Under a robotic mower, a hatch closes the battery opening of the sealed chassis. This seal lies between them. Datum: centre of the opening.

- Opening in the chassis: 106 × 72 mm, corner radius 6 mm. A rim on the hatch, 0.3 mm smaller all round, stands up through it.
- Hatch flange: 122 × 106 mm, corner radius 8 mm.
- Six collars, 6.5 mm across, each round a 3.5 mm screw into plastic, stand on the flange at x = -43, 0 and 43, y = ±45. They stop the hatch 2 mm from the chassis.
- Both faces are flat mouldings, which may be slightly warped.
- Must keep out hose jets (IPX5) and wet grass, and survive repeated opening.
- Volume: 10,000 a year.

With the gap fixed at 2 mm by the collars, the choice is what to squeeze into it. A solid rubber sheet would need a high force to follow warped mouldings, and six screws in plastic can't give much. Closed-cell EPDM foam yields easily and doesn't soak up water.

- It is 3 mm thick, so the closed hatch squeezes it by a third.
- The outline follows the flange and the opening. That leaves a band 8 mm wide at the ends and 17 mm wide along the sides with the screws.
- Six 7 mm holes clear the collars by 0.25 mm all round. There are 5.5 mm of foam between each hole and the opening, and 4.5 mm outside it.
- A flat sheet with plain holes is cut in one stroke by a steel-rule die.

The model, in FreeCAD:

```python
"""Hatch seal."""

import FreeCAD as App
import Part
from FreeCAD import Vector

BAY, BAY_R = (106, 72), 6
HATCH_SCREWS = [(x, y) for x in (-43, 0, 43) for y in (-45, 45)]
HATCH_SIZE = (122, 106)
HATCH_R = 8
HATCH_SEAL_T = 3
HATCH_SEAL_HOLE = 7


def rounded_plate(length, width, radius):
    """Plate centred on the origin in XY, with rounded upright edges."""
    plate = Part.makeBox(length, width, HATCH_SEAL_T, Vector(-length / 2, -width / 2, 0))
    uprights = [e for e in plate.Edges if e.BoundBox.ZLength > HATCH_SEAL_T / 2]
    return plate.makeFillet(radius, uprights)


seal = rounded_plate(*HATCH_SIZE, HATCH_R)
seal = seal.cut(rounded_plate(*BAY, BAY_R))
holes = [
    Part.makeCylinder(HATCH_SEAL_HOLE / 2, HATCH_SEAL_T, Vector(x, y, 0))
    for x, y in HATCH_SCREWS
]
seal = seal.cut(holes)

result = seal
Part.show(result)
```
